This housing joins a robot's forearm roll gear to its wrist. Datum: wrist centre, x toward the tool, y along the wrist pivot, z up.

- Roll gear: 80 diameter, seated at x = -182.5, its open side at x = -200, twelve M3 on 74. Ahead of it lie a 37 × 7 bearing and a pressed 33 × 7 tube flange; cables come through on the axis.
- Wrist: 59 wide at the pivot, 35 radius, tail swinging within 62, ±120°. Its nose, 70 diameter, swings back between the fork's cheeks.
- Pivot gear on +y: 60 diameter on a ledge at y = 36, 47.6 neck, six M3 on 54.
- Bearing stub on -y: 36 pilot, seat at y = -40, four M3 on 45.
- Pivot motor: 40 square, 87 long, at x = -114, plate on y = 37.
- A screwed cover on each side at y = ±44.
- M12 socket on top at x = -165, y = -10.

Bending reaches 74 N m, roll torque 43 N m. Oil mist; 300 a year.

A hollow body with a fork, a bulkhead and inner shelves would waste most of a solid block, so I sand cast it in A356 and mill the seats.

The fork slot is 74 wide and ends 73 mm behind the wrist centre, which clears the tail's 62 mm swing and leaves 2 mm on each side of the nose. Bosses at the pivot narrow the gap to 60, leaving 0.5 mm on each side of the wrist.

The cheeks are 7 mm thick, and thin to 4.5 mm at the root. Even if one cheek, 85 mm high, took all the bending, the stress would be 74,000 / (4.5 × 85² / 6) = 14 MPa. Casting and stiffness set the wall, not strength.

Both sides are open under their covers. On +y that gives access to the motor's window and the belt. On -y it gives access to cast shelves and a boss that carry the cable clips, an earth screw and two plug sockets. The top wall is 6 mm thick under the socket, for its M12 thread.

The part in FreeCAD (millimetres):

```python
"""Forearm."""

import math
import FreeCAD as App
import Part
from FreeCAD import Vector

FOREARM = 290
DRAFT = math.tan(math.radians(1.2))
STOCK = 2  # on machined faces. The castings are drawn with sharp inside corners, which the pattern maker fillets to R3
WALL = 4.5
LEAD_IN = 0.5
THREAD = {3: 0.5, 4: 0.7, 12: 1}  # pitches; M12 is the fine thread of the user socket
TAP_DRILL = {3: 2.5, 4: 3.3, 12: 11}
MARK, MARK_RUN = 3.2, 4  # each axis has a zero mark on both sides of its seam; a pin of 3 lies in the two when they are in line
SIZE_17 = {"d": 80, "length": 32.5, "outer_pcd": 74, "spline_d": 60, "inner_pcd": 54, "screw": 3}
B6805 = {"bore": 25, "d": 37, "width": 7}
TUBE_FLANGE, SHOULDER = 7, 2  # the cable tube's pressed flange; the shoulders behind the bearings
P_CLIP_D = {"forearm": 10, "fork": 8}
P_CLIP_T = 2
P_CLIP_TAB = 8
ELBOW_Y = 49
EDGE_R = 6
J4_FACE = 75
J4_MARK = (20, 48.5)  # y, z from the axis
ROOT = -200
COVER_ROOT = -191
NOSE_R = 36
FORK_BOSS = 30
FORK_GAP = 37
FORK_RIM = 44
FORK_END = -73
FORK_END_R = 34
FOREARM_OUTLINE = [(-215, -39.5, 8), (-115, 252.5, 300), (0, 0, NOSE_R), (-115, -252.5, 300), (-215, 39.5, 8)]
FOREARM_SCREWS = [(32, 0), *[(x, s * z) for x, z in ((-185.5, 42.5), (-83, 41.5), (-17, 34)) for s in (-1, 1)]]
USER_SOCKET, USER_WALL = Vector(-165, -10, 47.5), 6
FOREARM_BUNDLE, FORK_BUNDLE, FOREARM_EARTH_Z = Vector(-144, -38, 33), Vector(-64, -47, -24), -17
J6_SOCKET_X, J6_SOCKET_Z = -110, (-25.5, -36.5)  # power, signal
J5_CENTRES = 114
J5_MOTOR_Y = 37
J5_PLATE_SCREWS = [(-28, 10), (28, -10)]  # from the motor
J5_D = SIZE_17["spline_d"]
J5_NECK = 47.6
J5_PCD = SIZE_17["inner_pcd"]
J5_LEDGE = 36
J5_STUB_PILOT = 36
J5_STUB_FLANGE = 53
J5_STUB_PCD = 45
J5_STUB_SEAT = 40
WRIST_R = 35
X, Y, Z = Vector(1, 0, 0), Vector(0, 1, 0), Vector(0, 0, 1)


def facing(at, way):
    """A placement that looks along way; its x is the piece's x where it can be."""
    x = Y if abs(way.x) > 0.5 else X
    return App.Placement(at, App.Rotation(x, way.cross(x), way, "ZXY"))


def polar(r, angle):
    return r * math.cos(math.radians(angle)), r * math.sin(math.radians(angle))


def evenly(count, first=0):
    return [first + k * 360 / count for k in range(count)]


def circle_of(at, way, pcd, angles):
    return [facing(at, way).multVec(Vector(*polar(pcd / 2, a), 0)) for a in angles]


def on_side(y, points, about=(0, 0)):
    return [Vector(about[0] + x, y, about[1] + z) for x, z in points]


def taut(circles, y=0, grow=0):
    """The outline round circles, anticlockwise, across the arm at y."""
    circles = [(x, z, r + grow) for x, z, r in circles]
    after = circles[1:] + circles[:1]
    normals = [math.atan2(b[1] - a[1], b[0] - a[0]) - math.acos((a[2] - b[2]) / math.dist(a[:2], b[:2])) for a, b in zip(circles, after)]

    def point(c, a):
        return Vector(c[0] + c[2] * math.cos(a), y, c[1] + c[2] * math.sin(a))

    edges = []
    for k, (this, that) in enumerate(zip(circles, after)):
        come, go = normals[k - 1], normals[k]
        sweep = (go - come) % math.tau
        edges.append(Part.Arc(point(this, come), point(this, come + sweep / 2), point(this, go)).toShape())
        edges.append(Part.LineSegment(point(this, go), point(that, go)).toShape())
    return Part.Wire(edges)


def oblong(x0, x1, z0, z1, r=5):
    return [(x0 + r, z0 + r, r), (x1 - r, z0 + r, r), (x1 - r, z1 - r, r), (x0 + r, z1 - r, r)]


def drafted(circles, y0, y1, true_at=0, grow=0, slope=DRAFT):
    """An outline drawn across the arm from y0 to y1. It has its size at true_at, and narrows away from the parting in the middle."""
    levels = [y0, 0, y1] if y0 * y1 < 0 else [y0, y1]
    return Part.makeLoft([taut(circles, y, grow - (abs(y) - abs(true_at)) * slope) for y in levels], True, True)


def rod(at, way, d, length):
    return Part.makeCylinder(d / 2, length, at, way)


def boss(xz, d, top, root):
    """A round boss across the arm, d wide at its top and drafted toward its root."""
    height = abs(root - top)
    return Part.makeCone(d / 2, d / 2 + height * 2 * DRAFT, height, Vector(xz[0], top, xz[1]), Y * math.copysign(1, root - top))


def block(x0, x1, y0, y1, z0, z1):
    return Part.makeBox(x1 - x0, y1 - y0, z1 - z0, Vector(x0, y0, z0))


def turned(profile, placement):
    """A profile of (radius, height), revolved about the placement's z."""
    points = [Vector(r, 0, z) for r, z in profile]
    solid = Part.Face(Part.makePolygon(points + points[:1])).revolve(Vector(0, 0, 0), Z, 360)
    solid.Placement = placement
    return solid


def slab(at, way, w, h, r, height):
    """A plate with round corners that stands on at."""
    plate = Part.makeBox(w, h, height, Vector(-w / 2, -h / 2, 0))
    plate = plate.makeFillet(r, [e for e in plate.Edges if e.BoundBox.ZLength > height / 2])
    plate.Placement = facing(at, way)
    return plate


def pocketed(at, way, w, h, r, over=STOCK):
    return slab(at, way, w, h, r, over + 1)


def bored(at, way, d, depth, fit=True):
    """A seat with its lead-in, or a plain bore."""
    if not fit:
        return rod(at, way * -1, d, depth)
    r = d / 2
    return turned([(0, 0), (r + LEAD_IN, 0), (r, -LEAD_IN), (r, -depth), (0, -depth)], facing(at, way))


def sunk(at, way, d, over=STOCK):
    """A counterbore or spot face, given by its floor."""
    return rod(at, way, d, over + 1)


def tapped(points, way, size, depth, through=False):
    r, core = size / 2, TAP_DRILL[size] / 2
    run_out = 2 * THREAD[size]
    full = depth + (run_out if through else 0)
    deep = depth + run_out + (0.5 if through else 0)
    profile = [(0, 0), (r, 0), (r, -full), (core, -full), (core, -deep), (0, -deep - core * math.tan(math.radians(31)))]
    return [turned(profile, facing(p, way)) for p in points]


RING_ANGLES = evenly(12, 15)
STUB_ANGLES = evenly(4, 45)


def ring_seat(at, way, unit, depth, wall):
    """The seat of a reducer's outer ring, with its floor at at, on a wall that its screws go through."""
    return [bored(at + way * depth, way, unit["d"], depth),
            *tapped(circle_of(at, way, unit["outer_pcd"], RING_ANGLES), way, unit["screw"], wall, through=True)]


def rear_seat(at, way, bearing, flange):
    """The seat of an input shaft's rear bearing; behind it the seat of a cable tube's flange."""
    depth = bearing["width"]
    return [bored(at, way, bearing["d"], depth),
            bored(at - way * depth, way, bearing["d"] - 2 * SHOULDER, flange + 0.4)]


def clip_seat(link, bundle, side):
    """Where the screw of a P-clip stands on its seat, to one side of the harness in z."""
    r = P_CLIP_D[link] / 2
    return bundle + Vector(0, r + P_CLIP_T, side * (r + P_CLIP_TAB))


J4_RING = J4_FACE + SIZE_17["length"] - FOREARM
J5_MOTOR = (-J5_CENTRES, 0)
FOREARM_CLIP, FORK_CLIP = clip_seat("forearm", FOREARM_BUNDLE, -1), clip_seat("fork", FORK_BUNDLE, 1)
SHELF_X, SHELF_Y = FOREARM_CLIP.x, FOREARM_CLIP.y
FOREARM_EARTH = Vector(SHELF_X, SHELF_Y, FOREARM_EARTH_Z)
J6_SOCKET_SEATS = [Vector(J6_SOCKET_X, SHELF_Y, z) for z in J6_SOCKET_Z]


def forearm_skin():
    """The drafted outline with its edges rounded, cut off at the root."""
    skin = drafted(FOREARM_OUTLINE, -ELBOW_Y, ELBOW_Y, ELBOW_Y)
    skin = skin.makeFillet(EDGE_R, [e for e in skin.Edges if abs(abs(e.CenterOfMass.y) - ELBOW_Y) < 0.01])
    return skin.cut(block(ROOT - 60, ROOT, -100, 100, -100, 100))


def fork_slot(grow=0):
    return slab(Vector(FORK_END + 100, 0, -70), Z, 200 + 2 * grow, 2 * (FORK_GAP + grow), FORK_END_R + grow, 140)


def forearm_void():
    x, bulkhead = J5_MOTOR[0], J4_RING + 7
    void = drafted(FOREARM_OUTLINE, -60, FORK_RIM - 7, FORK_RIM, -WALL + 0.5)
    void = void.fuse(drafted(FOREARM_OUTLINE, 10, 60, FORK_RIM, -7, 0))
    void = void.common(block(bulkhead, FORK_END + 22, -70, 70, -70, 70))
    metal = [fork_slot(WALL), rod(Vector(bulkhead - 1, 0, 0), X, B6805["d"] + 8, TUBE_FLANGE + 3.6)]
    for x1, z0, z1 in ((SHELF_X + 7, 14, 60), (SHELF_X + 7, -60, -11), (J6_SOCKET_X + 7, -60, -21.5)):  # shelves for the harness, the earth and the sockets of J6
        metal.append(block(SHELF_X - 7, x1, SHELF_Y - STOCK, SHELF_Y + 7, z0, z1))
    metal.append(boss((FORK_CLIP.x, FORK_CLIP.z), 10, FORK_CLIP.y - STOCK, -15))
    metal += [boss(p, 10, s * 62, s * 32) for p in FOREARM_SCREWS[1:5] for s in (-1, 1)]
    metal += [block(x - 38, FORK_END + 23, J5_MOTOR_Y - 7, J5_MOTOR_Y + STOCK, -60, 60), rod(USER_SOCKET, Z * -1, 22, USER_WALL)]  # web for the J5 motor
    for solid in metal:
        void = void.cut(solid)
    void = void.fuse(drafted(oblong(x - 23, x + 22, -22, 22, 4), 20, 50, slope=0))  # its window, clear of the plate's threads
    slot = fork_slot()
    for s in (-1, 1):
        slot = slot.cut(rod(Vector(0, s * FORK_BOSS, 0), Y * s, 2 * WRIST_R, 10))
    void = void.fuse(slot)
    void = void.fuse(rod(Vector(J4_RING - 5, 0, 0), X, B6805["bore"], TUBE_FLANGE + 15))
    return void.removeSplitter()


FOREARM_CUTS = [pocketed(Vector(COVER_ROOT + 125, s * FORK_RIM, 0), Y * s, 250, 130, 10.5, ELBOW_Y - FORK_RIM) for s in (-1, 1)]
for s in (-1, 1):
    FOREARM_CUTS += tapped(on_side(s * FORK_RIM, FOREARM_SCREWS[int(s > 0):5]), Y * s, 3, 7)
    FOREARM_CUTS += tapped(on_side(s * FORK_RIM, FOREARM_SCREWS[5:]), Y * s, 3, 7, through=True)
FOREARM_CUTS += [
    pocketed(FORK_CLIP, Y * -1, 16, 18, 4.5),
    *tapped([FORK_CLIP], Y * -1, 4, 7.5),
    pocketed(Vector(SHELF_X, SHELF_Y, 0), Y * -1, 26, 84, 6.5),
    pocketed(Vector((SHELF_X + J6_SOCKET_X) / 2, SHELF_Y, -29), Y * -1, J6_SOCKET_X - SHELF_X + 26, 26, 6.5),
    *tapped([FOREARM_CLIP, FOREARM_EARTH], Y * -1, 4, 7, through=True),
    *tapped(J6_SOCKET_SEATS, Y * -1, 3, 7, through=True),
    pocketed(Vector(J5_MOTOR[0], J5_MOTOR_Y, 0), Y, 76, 48, 6.5, FORK_RIM - J5_MOTOR_Y),
    *tapped(on_side(J5_MOTOR_Y, J5_PLATE_SCREWS, J5_MOTOR), Y, 4, 7, through=True),
    bored(Vector(0, FORK_RIM, 0), Y, J5_D, FORK_RIM - J5_LEDGE),
    bored(Vector(0, J5_LEDGE, 0), Y, J5_NECK + 0.4, J5_LEDGE - FORK_BOSS + STOCK + 0.5, fit=False),
    *tapped(circle_of(Vector(0, J5_LEDGE, 0), Y, J5_PCD, evenly(6, 30)), Y, 3, J5_LEDGE - FORK_BOSS + STOCK, through=True),
    sunk(Vector(0, -J5_STUB_SEAT, 0), Y * -1, J5_STUB_FLANGE + 1, FORK_RIM - J5_STUB_SEAT),
    bored(Vector(0, -J5_STUB_SEAT, 0), Y * -1, J5_STUB_PILOT, J5_STUB_SEAT - FORK_BOSS + STOCK + 0.5),
    *tapped(circle_of(Vector(0, -J5_STUB_SEAT, 0), Y * -1, J5_STUB_PCD, STUB_ANGLES), Y * -1, 3, 6.5),
    *ring_seat(Vector(J4_RING, 0, 0), X * -1, SIZE_17, J4_RING - ROOT, 7),
    *rear_seat(Vector(J4_RING, 0, 0), X * -1, B6805, TUBE_FLANGE),
    sunk(Vector(ROOT + MARK_RUN, *J4_MARK), X * -1, MARK, MARK_RUN),
    pocketed(Vector(0, FORK_BOSS + 1, WRIST_R - MARK / 2), Z, MARK, 2 * MARK_RUN + 1, 1.5),
    sunk(USER_SOCKET, Z, 17, 1.5),
    *tapped([USER_SOCKET], Z, 12, USER_WALL, through=True),
]

forearm = forearm_skin().cut(forearm_void())
for cut in FOREARM_CUTS:
    forearm = forearm.cut(cut)

result = forearm.removeSplitter()
Part.show(result)
```
